The washing roller of a floor robot runs on a ball bearing at its free end. The fixed journal for that bearing sits in a plastic end plate, which the cleaner pulls off to take the roller out.

Distances count from the face of the plate's boss:

- The boss is PC-ABS, with a blind hole 6.5 mm deep. Its innermost 2 mm are 8.0 mm wide, and from there it widens by 0.7 degrees a side.
- The bearing is a 608 with an 8 mm bore. It stays in the roller, from 0.5 to 7.5 mm.
- Behind the bearing the roller is hollow up to 10.3 mm.
- The journal must slide into the bearing by hand, and find it without being aimed.
- It must never turn or come loose in the plate.
- A jammed roller loads it with up to 70 N across, at the middle of the bearing.
- Dirty water and detergent surround it.

We build 2,000 robots a year, with one journal each.

This journal has two fits on one nominal diameter: tight in the plastic, loose in the bearing. It is turned from stainless 303 because it stands in dirty water.

The gripped end is knurled and 8.06 mm in diameter for 6 mm, so it bites in the innermost 4 mm of the hole. The free end is 7.94 mm, which lets the plate and journal be pulled off by hand. It keeps that diameter to 8.5 mm from the boss, past the end of the bearing. A 1 mm chamfer then leads it in, and it ends at 9.5 mm, short of the roller's floor.

The steel is hardly loaded: 70 N x 6.1 mm, from the middle of the bearing to where the grip begins, on a section modulus of 49 mm³ is 9 MPa. The plastic decides. About the middle of this grip the moment is 70 x 8.1 = 567 N mm. Over 4 mm of knurl this gives an edge pressure of about 29 MPa, which PC-ABS holds in a short jam.

The part in CadQuery (millimetres):

```python
"""Roller stub. z = 0 is its gripped end, on the floor of the hole; the boss's face lies at z = 6.5. The knurl is drawn as a plain cylinder."""

import cadquery as cq

STUB_D, STUB_L, STUB_GRIP = 8, 16, 6.5

r = STUB_D / 2
# a section of (radius, z), revolved about the z axis
stub = (
    cq.Workplane("XZ")
    .polyline([
        (0, 0),
        (r - 0.4, 0),
        (r + 0.03, 0.4),
        (r + 0.03, STUB_GRIP - 0.5),
        (r - 0.03, STUB_GRIP),
        (r - 0.03, STUB_L - 1),
        (r - 1, STUB_L),
        (0, STUB_L),
    ])
    .close()
    .revolve(360, (0, 0, 0), (0, 1, 0))
)

result = stub
```
